- Holds a 5.6 kg battery, 170 (x) by 205 (y) by 90 mm, on top of a sprayer's plastic tank.
- Datum: below the pack's centre, on the floor of the tank's recess; y points aft.
- The recess is 188 mm wide at its floor, with side walls 17 mm high. It is open aft.
- Four M4 inserts at x = ±74, y = -83 and +47 mm. The moulded tank scatters by 1%.
- The pack lies on 5 mm foam strips and is held down by two straps, 25 x 1.2 mm, at y = ±50.
- It is lifted and drawn out aft by hand. There are 100 mm of free height above it.
- Loads: 3 g in any direction.
- Spray and rinse water.
- 150 a year.

One 2 mm sheet of 5052, which bends without cracking, makes base, stops and strap ears. It is laser cut, bent, tumbled so that the slots don't cut the straps, and anodised.

The stops face each other 209 mm apart and leave 2 mm at each end of the pack for foam. At 3 g the pack pushes with 165 N. On the narrower stop, 56 mm wide, that bends the sheet to about 57 MPa. The stops stand 22 mm above the recess floor, so an 18 mm lift frees the pack.

Four ears carry the straps. Their 30 x 4 mm slots begin 20 mm up, above the recess walls, so a strap can be threaded with the tray in place.

The screw slots are 8 x 5.5 mm and point to the middle of their pattern, the way the tank shrinks. Slanted slots lighten the base, and two flat, tapered horns project from its front edge.

The model, in build123d:

```python
"""Battery tray."""

import math
from functools import cache
from build123d import *

TRAY_SLOT = (8, 5.5)
TRAY_SCREWS = [(x, y) for x in (-74, 74) for y in (35, 165)]
BATTERY = (170, 205, 90)
BATTERY_Y = 118
BELT_Y = (-50, 50)
BELT_W = 25
TRAY_T = 2
TRAY_BEND = 2
STOP_GAP = 2
TRAY_W = BATTERY[0]
TRAY_L = BATTERY[1] + 2 * (STOP_GAP - TRAY_BEND)
STOP_W = {"front": 56, "rear": 100}
STOP_L = 18
BELT_EAR_W = 40
BELT_EAR_L = 26
BELT_SLOT = (BELT_W + 5, 4)
BELT_BAR = 6
HORN_X, HORN_L, HORN_ROOT, HORN_TIP = 42, 22, 20, 5


def flange_outline(width, length, slot=None):
    """The straight part of a flange, from its bend along +y; a slot for a strap lies behind a bar at its edge."""
    with BuildSketch() as outline:
        Rectangle(width, length, align=(Align.CENTER, Align.MIN))
        fillet(outline.vertices().group_by(Axis.Y)[-1], 4)
        if slot:
            with Locations((0, length - BELT_BAR - slot[1] / 2)):
                SlotOverall(*slot, mode=Mode.SUBTRACT)
    return outline.sketch


def flange(thickness, radius, outline):
    """A flange bent up by 90 degrees from the edge y = 0 of a sheet that lies on z = 0."""
    with BuildPart() as bent:
        with BuildSketch(Plane.YZ), Locations((0, radius + thickness)):
            Circle(radius + thickness)
            Circle(radius, mode=Mode.SUBTRACT)
            Rectangle(10, 10, align=(Align.MIN, Align.MAX), mode=Mode.INTERSECT)
        extrude(amount=outline.bounding_box().size.X / 2, both=True)
        extrude(Pos(0, radius, radius + thickness) * Rot(90, 0, 0) * outline, thickness, dir=(0, 1, 0))
    return bent.part


TRAY_HOLES = [(x, y - BATTERY_Y) for x, y in TRAY_SCREWS]


def tray_plate():
    """The part of the tray that stays flat. Its screw slots point to the middle of their pattern, toward which the tank shrinks."""
    middle = sum(y for _, y in TRAY_HOLES) / len(TRAY_HOLES)
    with BuildSketch() as plate:
        RectangleRounded(TRAY_W, TRAY_L, 8)
        with Locations((-HORN_X, -TRAY_L / 2), (HORN_X, -TRAY_L / 2)):
            Polygon((-HORN_ROOT / 2, 0), (-HORN_TIP / 2, -HORN_L), (HORN_TIP / 2, -HORN_L), (HORN_ROOT / 2, 0), align=None)
        fillet(plate.vertices().group_by(Axis.Y)[0], 2)
        for side in (1, -1):
            with Locations([(side * 34, y) for y in range(-75, 76, 25)]):
                SlotOverall(60, 16, rotation=side * 30, mode=Mode.SUBTRACT)
        with Locations([Pos(x, y) * Rot(0, 0, math.degrees(math.atan2(y - middle, x))) for x, y in TRAY_HOLES]):
            SlotOverall(*TRAY_SLOT, mode=Mode.SUBTRACT)
    return plate.sketch


def tray_flanges():
    """Four slotted ears for the straps, and the two end stops: each one's edge of the plate, with y outward, and its outline."""
    ears = [(Rot(0, 0, turn) * Pos(y, TRAY_W / 2), flange_outline(BELT_EAR_W, BELT_EAR_L, BELT_SLOT)) for turn in (90, -90) for y in BELT_Y]
    return ears + [(Rot(0, 0, turn) * Pos(0, TRAY_L / 2), flange_outline(STOP_W[end], STOP_L)) for turn, end in ((180, "front"), (0, "rear"))]


@cache
def make_tray():
    """The pack is set down between its stops and ears; the straps go through the ears, clear above the tank, and only hold it down."""
    with BuildPart() as tray:
        extrude(tray_plate(), TRAY_T)
        for edge, outline in tray_flanges():
            add(edge * flange(TRAY_T, TRAY_BEND, outline))
    return tray.part


result = make_tray()
```
